Design the arm that carries an underwater housing beside a flat aluminium plate. Take x from the plate's centreline and y forward from its front face; the plate ends at x = 86.

The housing's axis is upright at x = 143, y = 26. A saddle holds it and needs a flat face at x = 100, at least 26 mm wide about y = 26. Two M4 studs, 10.5 mm above and below mid-height, pass through that face in 6 mm insulating sleeves. On the plate there are two M6 screws at x = 60 and 75, at mid-height, in 8 mm sleeves.

Two arms are used, 70 mm apart in height, and a 34 mm high nut must turn between them. A knock puts 289 N on the upper one, at the housing's axis and square to the plate. There must be no permanent bend. Sea water; twenty a year.

Two flat faces at a right angle call for stock angle: 6061-T6, 50 x 40 x 6 mm, sawn, drilled, tumbled and anodised. Nothing is bent or welded.

The length is 33 mm. With 70 mm between centres that leaves 37 mm for the 34 mm nut.

The knock decides the wall. At the outer screw the lever is 143 - 75 = 68 mm and the moment 19.7 N m. The hole leaves 24.5 mm of width, so the stress is 19,700 × 6 / (24.5 × 6²) = 134 MPa, against a yield of about 240. A 4 mm wall would reach 301 MPa and bend.

The screw holes are 8.5 mm and the stud holes 6.5 mm, each 0.5 mm over its insulating sleeve. Two spare 3 mm holes lie in the foot, beyond the outer screw.

CAD program (build123d, mm):

```python
"""Bracket. Its heel lies along y, its foot along x on z = 0, and its leg stands up.

x = 0 is the saddle's face, the brief's x = 100, and x runs in toward the plate's centreline.
z is the brief's y, forward from the plate, and y = 0 is mid-height."""

from build123d import *

BOLT_HOLE = 8.5  # for the sleeves of the washers, which keep the stainless M6 bolts off the aluminium
AXIS_Y = -26  # the housing's axis, here counted backward from the plate's front face
BRACKET_H = 33
FOOT_L, LEG_L, BRACKET_T = 50, 40, 6  # stock angle; 134 MPa at the outer screw under the knock of 289 N at the housing's axis, square to the plate
BRACKET_X, BRACKET_SCREW_XS = 50, (60, 75)
SPARE_HOLE, SPARE_HOLE_X, SPARE_HOLE_ZS = 3, 81, (-9.5, 9.5)
LEG_X = BRACKET_X + FOOT_L
SADDLE_STUD_ZS = (-10.5, 10.5)
LEG_HOLE = 6.5

with BuildPart() as bracket:
    with BuildSketch(Plane.XZ):
        Rectangle(FOOT_L, BRACKET_T, align=Align.MIN)
        Rectangle(BRACKET_T, LEG_L, align=Align.MIN)
    extrude(amount=BRACKET_H / 2, both=True)
    with Locations(*[(LEG_X - x, 0) for x in BRACKET_SCREW_XS]):
        Hole(BOLT_HOLE / 2)
    with Locations(*[(LEG_X - SPARE_HOLE_X, z) for z in SPARE_HOLE_ZS]):
        Hole(SPARE_HOLE / 2)
    with Locations(*[Plane.YZ * Pos(z, -AXIS_Y) for z in SADDLE_STUD_ZS]):
        Hole(LEG_HOLE / 2)

result = bracket.part
```
